The hand of a robot tilts on a reducer at one side of the wrist. This piece joins the reducer's output to the hand and closes that side.

Take the hand's pad face as datum, outward positive, and the tilt axis as centre:
- Reducer output: 69.96 mm across, end face at 12 mm, sixteen M3 threads on a 62 mm circle. It is part of a closed unit that can be screwed only from outside.
- Hand: a pad 40 x 44 mm, centred 72 mm from the axis, with four M6 threads on 20 x 24 mm (20 along the line to the axis) and two 4 mm pins, one round and one diamond, 15 mm either side of that line.
- Grease for the hand must enter a passage at the pad's centre. The reducer's own grease must leave at the reducer's centre.
- Torque: 96 N m at peak. Coolant mist outside.
- 300 a year, and light.

Sixteen small screws must carry 96 N m. M3 at about 3.3 kN each gives 16 x 3,300 x 0.12 x 0.031 = 196 N m by friction, twice what is needed. At the pad four M6 at about 11 kN each hold 4 x 11,000 x 0.12 x 0.0156 = 82 N m, and the two pins carry the rest.

The outline wraps a 92 mm disc round the reducer and a 48 mm one round the pad, 20 mm thick in all. A 70 mm seat, 12 mm deep, takes the output and leaves an 8 mm floor, with 4.8 mm of it under the sunk M3 heads. All heads are sunk, so the outside stays smooth.

The seat and the pin holes fix how the hand lies to the tilt axis, so they are cut in one set-up. That and the modest number favour milling from a 6061-T6 block over casting. An M6 thread in the middle lets the reducer's grease out. Another over the pad, with a 3 mm way through, lets the hand's grease in. A plug shuts the first and a nipple the second. Liquid gasket on the pad and on the seat's floor keeps the grease in and the coolant out. The outer rim has a 2 mm chamfer.

CAD program (build123d, mm):

```python
"""Bend cover. z runs outward along the tilt axis from the wrist's centre, so the hand's pad face lies at z = 57; x runs toward the pad."""

import math
from typing import NamedTuple
from build123d import *

DRAFT, STOCK = 1.5, 3
PITCHES = {3: 0.5, 4: 0.7, 5: 0.8, 6: 1, 8: 1.25, 10: 1.5, 12: 1.75, 16: 2}
CLEAR = {3: 3.4, 4: 4.5, 5: 5.5, 6: 6.6, 8: 9, 10: 11, 16: 18}
SINK = {3: 6.5, 4: 8, 5: 10, 6: 11, 8: 15, 10: 18}
DOWELS = {4: (12, 7), 8: (20, 13), 10: (24, 13)}  # length, and depth of the hole that it is pressed into
MAIN_FRAME = 130
MAIN_CAP = 66
MAIN_PLUGS = {"power": (26, 52, MAIN_FRAME / 2 - 1, -40), "encoder": (15, 36, MAIN_CAP / 2, -119)}  # not used for this piece
BEND_OUTPUT = 70
BEND_PCD = 62
BEND_OUT = 69
DRUM_D = 92
BEND_SEAT = 57
BEND_COVER = 77
TILT_PAD = (72, 40, 44)


def on(way, x=0, y=0, z=0):
    """The plane through a point that looks along way."""
    normal = [float(way[0] + "1") * (way[1] == name) for name in "XYZ"]
    return Plane((x, y, z), x_dir=(0, 1, 0) if way[1] == "X" else (1, 0, 0), z_dir=normal)


def polar(r, angle, u=0, v=0):
    return u + r * math.cos(math.radians(angle)), v + r * math.sin(math.radians(angle))


def ring(pcd, count, first=0, u=0, v=0):
    return [polar(pcd / 2, first + 360 * k / count, u, v) for k in range(count)]


def grid(wide, high, u=0, v=0):
    return [(u + a * wide / 2, v + b * high / 2) for a, b in ((1, 1), (-1, 1), (-1, -1), (1, -1))]


def belt(*discs):
    """The outline that runs anticlockwise round discs (u, v, r); a negative r is a hollow bend."""
    if len(discs) == 1:
        return Face(Wire.make_circle(discs[0][2], Plane(discs[0][:2])))
    pairs = list(zip(discs, discs[1:] + discs[:1]))
    ways = [math.degrees(math.atan2(b[1] - a[1], b[0] - a[0]) - math.acos((a[2] - b[2]) / math.dist(a[:2], b[:2]))) for a, b in pairs]
    with BuildSketch() as outline:
        with BuildLine():
            for k, ((u, v, r), (u1, v1, r1)) in enumerate(pairs):
                sweep = (ways[k] - ways[k - 1]) % 360 - 360 * (r < 0)
                ThreePointArc(*[polar(r, ways[k - 1] + sweep * part, u, v) for part in (0, 0.5, 1)])
                Line(polar(r, ways[k], u, v), polar(r1, ways[k], u1, v1))
        make_face()
    face = outline.sketch.face()
    return face if face.normal_at().Z > 0 else -face


def oblong(wide, high, r, u=0, v=0):
    return tuple((a, b, r) for a, b in grid(wide - 2 * r, high - 2 * r, u, v))


def slab(discs, at, low, high, edge=0, draft=DRAFT, mode=Mode.ADD):
    """An outline drawn out to both sides of a parting plane, with draft and rounded edges."""
    halves = []
    for way, amount in ((-1, -low), (1, high)):
        if amount:
            face = at * belt(*discs)
            half = extrude(face if way > 0 else -face, amount, taper=draft, mode=Mode.PRIVATE).solid()
            halves.append(half.fillet(edge, half.faces().sort_by(Axis(at.origin, at.z_dir * way))[-1].edges()) if edge else half)
    solid = halves[0].fuse(halves[1]) if len(halves) > 1 else halves[0]
    if mode != Mode.PRIVATE:
        add(solid, mode=mode)
    return solid


class Turned(NamedTuple):
    """Steps (diameter, up to z) from start on; (from diameter, to diameter, up to z) is a cone."""
    outside: list
    inside: list = ()
    start: float = 0
    edge: float = 0.4

    def rims(self):
        """Outside and inside as (r, z), both with z rising, and their edges broken."""
        def corners(steps):
            levels = [self.start, *(step[-1] for step in steps)]
            points = [p for step, z in zip(steps, levels) for p in ((step[0] / 2, z), (step[-2] / 2, step[-1]))]
            return [p for k, p in enumerate(points) if k == 0 or p != points[k - 1]]

        outer, inner = corners(self.outside), corners(self.inside or [(0, self.outside[-1][-1])])
        loop, broken = [Vector(p) for p in outer + inner[::-1]], []
        for before, p, after in zip(loop[-1:] + loop, loop, loop[1:] + loop[:1]):
            a, b = p - before, after - p
            size = min(self.edge, 0.45 * a.length, 0.45 * b.length) * (p.X > 0 and a.normalized().cross(b.normalized()).Z > 0.99)
            broken.append([p - a.normalized() * size, p + b.normalized() * size] if size else [p])
        flat = lambda groups: [(round(p.X, 4), round(p.Y, 4)) for group in groups for p in group]
        return flat(broken[:len(outer)]), flat(broken[len(outer):])[::-1]

    def spin(self, at=Plane.XY, mode=Mode.ADD):
        outer, inner = self.rims()
        with BuildSketch(Plane(at.origin, x_dir=at.x_dir, z_dir=-at.y_dir)) as half:
            Polygon(*outer, *inner[::-1], align=None)
        return revolve(half.sketch, Axis(at.origin, at.z_dir), mode=mode)


class Flat(NamedTuple):
    """A machined face: all within the outline is taken off down to the plane."""
    name: str
    at: Plane
    discs: tuple
    stock: float = STOCK + 1

    def cut(self):
        slab(self.discs, self.at, 0, self.stock, draft=0, mode=Mode.SUBTRACT)


class Bore(NamedTuple):
    """A stepped bore, (diameter, depth) from the plane inward, with a lead-in."""
    name: str
    at: Plane
    steps: list
    lead: float = 0.5

    def cut(self):
        d = self.steps[0][0]
        mouth = [(d + 2 * self.lead, d, self.lead)] if self.lead else []
        Turned(mouth + list(self.steps), edge=0).spin(self.at.reverse(), Mode.SUBTRACT)


class Holes(NamedTuple):
    """A pattern of drilled, reamed or tapped holes; sink is a counterbore (diameter, depth)."""
    name: str
    at: Plane
    points: list
    d: float
    depth: float
    kind: str = "drill"
    through: bool = True
    sink: tuple = None

    def cut(self):
        with Locations(*self.places()):
            if self.sink:
                CounterBoreHole(self.d / 2, self.sink[0] / 2, self.sink[1], self.depth)
            else:
                Hole(self.d / 2, self.depth)
            if self.kind == "tap" and not self.through:
                Hole((self.d - PITCHES[self.d]) / 2, self.depth + 2 * PITCHES[self.d])
        if self.kind == "ream" and not self.through:
            self.point()

    def point(self):
        """The cone that the drill leaves."""
        with Locations(*self.places(-self.depth)):
            Cone(0, self.d / 2, 0.3 * self.d, align=(Align.CENTER, Align.CENTER, Align.MAX), mode=Mode.SUBTRACT)

    def places(self, lift=0):
        return [self.at.location * Pos(u, v, lift) for u, v in self.points]

    def seats(self):
        return self.places(-self.sink[1] if self.sink else 0)

    def threads(self):
        return [{"male": False, "d": self.d, "pitch": PITCHES[self.d], "from": list(a.position), "to": list(b.position)}
                for a, b in zip(self.places(), self.places(-self.depth))]


def tapped(name, at, points, size, depth, through=False):
    return Holes(name, at, points, size, depth, "tap", through)


def cleared(name, at, points, size, depth, sunk=0):
    return Holes(name, at, points, CLEAR[size], depth, sink=(SINK[size], sunk) if sunk else None)


def dowelled(at, points, d=4):
    return Holes("dowels", at, points, d, DOWELS[d][1], "ream", False)


def mated(dowels, at=None):
    """The holes for the same dowels in the piece that lies against them; at is its face, if it has another frame."""
    length, depth = DOWELS[dowels.d]
    return dowels._replace(at=at or dowels.at.reverse(), points=[(u, -v) for u, v in dowels.points], depth=length - depth + 2)


def port(name, at, depth, way=0):
    """The thread for a grease nipple or plug; if the wall is thicker, a narrow way goes on through it."""
    return [Holes("grease way", at, [(0, 0)], 3, way)] * bool(way) + [tapped(name, at, [(0, 0)], 6, depth, not way)]


def machine(*features):
    for feature in features:
        feature.cut()


TILT_RIGHT = Flat("pad for the bend cover", on("+X", BEND_SEAT), oblong(TILT_PAD[1] + 4, TILT_PAD[2] + 4, 2, TILT_PAD[0]))
TILT_RIGHT_THREADS = tapped("cover screws", TILT_RIGHT.at, grid(20, 24, TILT_PAD[0]), 6, 13.5)
TILT_DOWELS = dowelled(TILT_RIGHT.at, [(TILT_PAD[0], side * 15) for side in (1, -1)])
BEND_CAP, BEND_CAP_FACE, BEND_CAP_EDGE = ((0, 0, DRUM_D / 2), (TILT_PAD[0], 0, TILT_PAD[2] / 2 + 2)), on("+Z", z=BEND_COVER), 2
BEND_CAP_SEAT = Bore("reducer seat", on("-Z", z=BEND_SEAT), [(BEND_OUTPUT, BEND_OUT - BEND_SEAT)])
BEND_CAP_HOLES = [cleared("reducer screws", BEND_CAP_FACE, ring(BEND_PCD, 16, 11.25), 3, BEND_COVER - BEND_OUT, 3.2),
                  cleared("pad screws", BEND_CAP_FACE, TILT_RIGHT_THREADS.points, 6, BEND_COVER - BEND_SEAT, 6.5)]
BEND_CAP_DOWELS = mated(TILT_DOWELS, BEND_CAP_SEAT.at)
BEND_CAP_PORT = tapped("grease plug", BEND_CAP_FACE, [(0, 0)], 6, BEND_COVER - BEND_OUT, True)
BEND_CAP_INLET = port("grease nipple", on("+Z", TILT_PAD[0], 0, BEND_COVER), 6, BEND_COVER - BEND_SEAT)
PLUG_GRIP = 6


def mouth(kind):
    """Not used for this piece."""
    d = MAIN_PLUGS[kind][0]
    return on("+X", d / 2 + PLUG_GRIP + 1, 0, d / 2 + 2)


with BuildPart() as cover:
    extrude(Pos(0, 0, BEND_SEAT) * belt(*BEND_CAP), BEND_COVER - BEND_SEAT)
    chamfer(cover.faces().sort_by(Axis.Z)[-1].edges(), BEND_CAP_EDGE)
    machine(BEND_CAP_SEAT, *BEND_CAP_HOLES, BEND_CAP_DOWELS, BEND_CAP_PORT, *BEND_CAP_INLET)

result = cover.part
```
